A robot's round housing is closed by a metal lid that comes off for service. Something must keep dust out of the joint between them.

- Housing rim: 660 mm outside, 620 mm bore, flat on top.
- Lid flange: 659 mm outside. A spigot of 619.6 mm under it enters the bore.
- When the screws are tight, metal meets metal inside the bore, and a gap of 1.6 mm is left between rim and flange.
- Eight M6 screws cross the gap on a 640 mm circle, evenly spaced.
- The seal must stay with the lid when that is lifted, and must not hang into the bore.
- Dry hall, 5 to 40 °C, dust, no washing.
- 200 a year.

The gap is fixed at 1.6 mm by metal contact, so the seal only has to be soft and thicker than that. I take closed-cell foam sheet of 2.5 mm, which is squeezed by 0.9 / 2.5 = 36 %. An adhesive back holds it to the lid.

The ring is 659 mm outside, flush with the lid, and 620 mm inside, so the spigot passes. That makes a band 19.5 mm wide. The eight screw holes are 7 mm, which leaves 0.5 mm round each M6 screw and at least 6 mm of foam to either edge.

A laser cuts it flat from the sheet. At 200 a year a cutting die of this size isn't worth making.

CAD program (build123d, mm):

```python
"""Lid gasket."""

from math import cos, radians, sin
from build123d import *

GASKET = 2.5
GASKET_HOLE = 7
RIM_R = 330
RIM_BORE_R = 310
LID_R = RIM_R - 0.5
LID_SCREW_R = 320
LID_SCREWS = 8
CUT = Mode.SUBTRACT


def polar(radius, angles):
    return [(radius * cos(radians(a)), radius * sin(radians(a))) for a in angles]


LID_SCREW_SPOTS = polar(LID_SCREW_R, range(0, 360, 360 // LID_SCREWS))

with BuildPart() as gasket:
    with BuildSketch():
        Circle(LID_R)
        Circle(RIM_BORE_R, mode=CUT)
        with Locations(*LID_SCREW_SPOTS):
            Circle(GASKET_HOLE / 2, mode=CUT)
    extrude(amount=GASKET)

result = gasket.part
```
